The last piece of an underwater camera arm hangs a 150 g dive housing from a three-finger fork with 3.2 mm slots centred 3 mm either side of the middle, and the same piece must serve the port and the starboard arm. The housing's hinge is parallel to the fork's, 34 mm below it and 10 mm ahead; the housing has two 3 mm fingers 6 mm apart on centres, its body starts 11 mm aft of its hinge and rises 14 mm above it, its weight acts 38 mm aft, and it swings from 8° above level to 100° below. Both hinges are clamped by M5 thumbscrews, the lower one with a 21.5 mm shank and a dome nut 8 mm across flats; 60 a year, in lake water. Over the housing, 33 mm aft of the fork's hinge, a dome nut of the arm hangs down to 16.6 mm below that hinge.

The housing's swing decides the shape. Raised by 8°, its upper edge comes to 9 mm aft of the lower hinge at 15 mm above it. A straight arm 15 mm wide would reach 12 mm aft there and foul it. So the arm curves forward round the hinge, and powder-printed PA12 makes that curve without tooling.

The bracket clears, but with a dome nut over it the housing would miss its 8°. That nut ends 17.4 mm above the lower hinge and 43 mm aft of it. The housing's back is recessed there to 13 mm above its hinge, and at 8° it would stand at 13 / cos 8° + 43 × tan 8° = 19.2 mm, 1.8 mm too high; it would strike the nut at just under 6°. Both hinges' places are given, so no shape of the bracket cures this. The arm's designer is therefore asked to put a plain M5 nut 4.7 mm high in that dome nut's place, on both arms; it is also 8 mm across flats and fits the same seat. The screw's end, 11.9 mm below the fork's hinge, is then the lowest point, 34 − 11.9 = 22.1 mm above the lower hinge. Under the screw's aft edge the housing stands at 13 / cos 8° + 45.5 × tan 8° = 19.5 mm, so it reaches its 8° with 2.6 mm to spare.

- At the top two 3.2 mm fingers fill the fork's slots, with bevelled noses to lead them in.
- At the bottom the arm is 20 mm wide, with two 3.2 mm slots for the housing's fingers.
- A hexagon 8.2 mm across flats and 3.5 mm deep is sunk into each side. The nut can sit on either, so one shape serves both arms. The 21.5 mm shank then reaches 5 mm into the nut.
- The screw must hold 1.5 N × 38 mm = 57 N·mm by friction, which is light work for an M5.

The part in FreeCAD (millimetres):

```python
"""Camera bracket. Curved arm with two fingers at the origin and a fork for the camera below; both hinges lie along z.
x points aft, y up and z to port."""

import math

import FreeCAD as App
import Part
from FreeCAD import Vector

SIDES = (1, -1)  # port, starboard
FINGER = 3
FINGER_SLOT = 3.2
FINGER_R = 7.5
HINGE_HOLE = 5.3
BRACKET_WIDE, BRACKET_EYE = 20, (-10, -34)
NUT_SEAT = 3.5
NUT_SEAT_FLATS = 8.2
CASE_OFF = 11
Z = Vector(0, 0, 1)


def outline(corners):
    """The edges from the first to the last of corners (x, y), or (x, y, radius) where they are rounded."""
    points = [Vector(c[0], c[1], 0) for c in corners]
    edges = []
    start = points[0]
    for (x, y, *radius), before, corner, after in zip(corners[1:-1], points, points[1:], points[2:]):
        if radius:
            r = radius[0]
            back = (before - corner).normalize()
            ahead = (after - corner).normalize()
            half = back.getAngle(ahead) / 2
            reach = r / math.tan(half)
            arc_start = corner + back * reach
            arc_middle = corner + (back + ahead).normalize() * (r / math.sin(half) - r)
            arc_end = corner + ahead * reach
            edges.append(Part.LineSegment(start, arc_start).toShape())
            edges.append(Part.Arc(arc_start, arc_middle, arc_end).toShape())
            start = arc_end
        else:
            edges.append(Part.LineSegment(start, corner).toShape())
            start = corner
    edges.append(Part.LineSegment(start, points[-1]).toShape())
    return edges


def polygon(points):
    """A flat face through points."""
    return Part.Face(Part.makePolygon(points + points[:1]))


def finger_bevels():
    """Lead-in round the noses of two fingers that point to +x on a hinge along z. Printed fingers fill their slots: the prongs spring to take them."""
    bevels = []
    for z in (FINGER, -FINGER):
        for s in SIDES:
            face = z + s * FINGER_SLOT / 2
            profile = polygon([
                Vector(0, -(FINGER_R - 1.2), face),
                Vector(0, -(FINGER_R + 0.3), face),
                Vector(0, -(FINGER_R + 0.3), face - s * 0.5),
            ])
            bevels.append(profile.revolve(Vector(0, 0, 0), Z, 180))
    return bevels


def nut_seat(x, y, s):
    """The hexagon for a dome nut, sunk into the port or starboard face of the bracket."""
    r = NUT_SEAT_FLATS / 2 / math.cos(math.pi / 6)
    corners = [
        Vector(x + r * math.cos(i * math.pi / 3), y + r * math.sin(i * math.pi / 3), s * BRACKET_WIDE / 2)
        for i in range(6)
    ]
    return polygon(corners).extrude(Vector(0, 0, -s * NUT_SEAT))


ex, ey = BRACKET_EYE
edges = outline([(ex, ey + FINGER_R), (-21, ey + FINGER_R, 3), (-22, -18, 4), (-9, -10), (-11, 2, 1.5), (-27, -7, 14), (-39, -24, 12), (-29, ey - FINGER_R, 10), (ex, ey - FINGER_R)])
edges.append(Part.Arc(Vector(ex, ey - FINGER_R, 0), Vector(ex + FINGER_R, ey, 0), Vector(ex, ey + FINGER_R, 0)).toShape())
bracket = Part.Face(Part.Wire(edges)).extrude(Z * BRACKET_WIDE)
bracket.translate(Z * (-BRACKET_WIDE / 2))
rims = [e for e in bracket.Edges if abs(abs(e.CenterOfMass.z) - BRACKET_WIDE / 2) < 1e-4]
bracket = bracket.makeChamfer(0.8, rims)

# the arm tapers into its fingers
finger_top = FINGER + FINGER_SLOT / 2
taper = Part.makeCone(FINGER_R, 22, BRACKET_WIDE / 2 - finger_top, Vector(0, 0, finger_top))
bracket = bracket.cut([taper, taper.mirror(Vector(0, 0, 0), Z)])

nose = Part.makeCylinder(FINGER_R, 2 * finger_top, Vector(0, 0, -finger_top))
nose.rotate(Vector(0, 0, 0), Z, 180)  # keeps the seam inside the arm
root = polygon([
    Vector(x, y, -finger_top)
    for x, y in ((-2, FINGER_R - 0.3), (-13, 0.8), (-9, -10), (0, -FINGER_R))
]).extrude(Vector(0, 0, 2 * finger_top))
bracket = bracket.fuse([nose, root]).removeSplitter()

gap = 2 * FINGER - FINGER_SLOT
bracket = bracket.cut(Part.makeCylinder(FINGER_R + 2, gap, Vector(0, 0, -gap / 2)))
bracket = bracket.cut(finger_bevels())
bracket = bracket.cut([
    Part.makeCylinder(CASE_OFF + 1, FINGER_SLOT, Vector(ex, ey, s * FINGER - FINGER_SLOT / 2))
    for s in SIDES
])
bracket = bracket.cut([
    Part.makeCylinder(HINGE_HOLE / 2, BRACKET_WIDE, Vector(x, y, -BRACKET_WIDE / 2))
    for x, y in ((0, 0), BRACKET_EYE)
])
bracket = bracket.cut([nut_seat(ex, ey, s) for s in SIDES])  # the nut may sit on either side

result = bracket.removeSplitter()
Part.show(result)
```
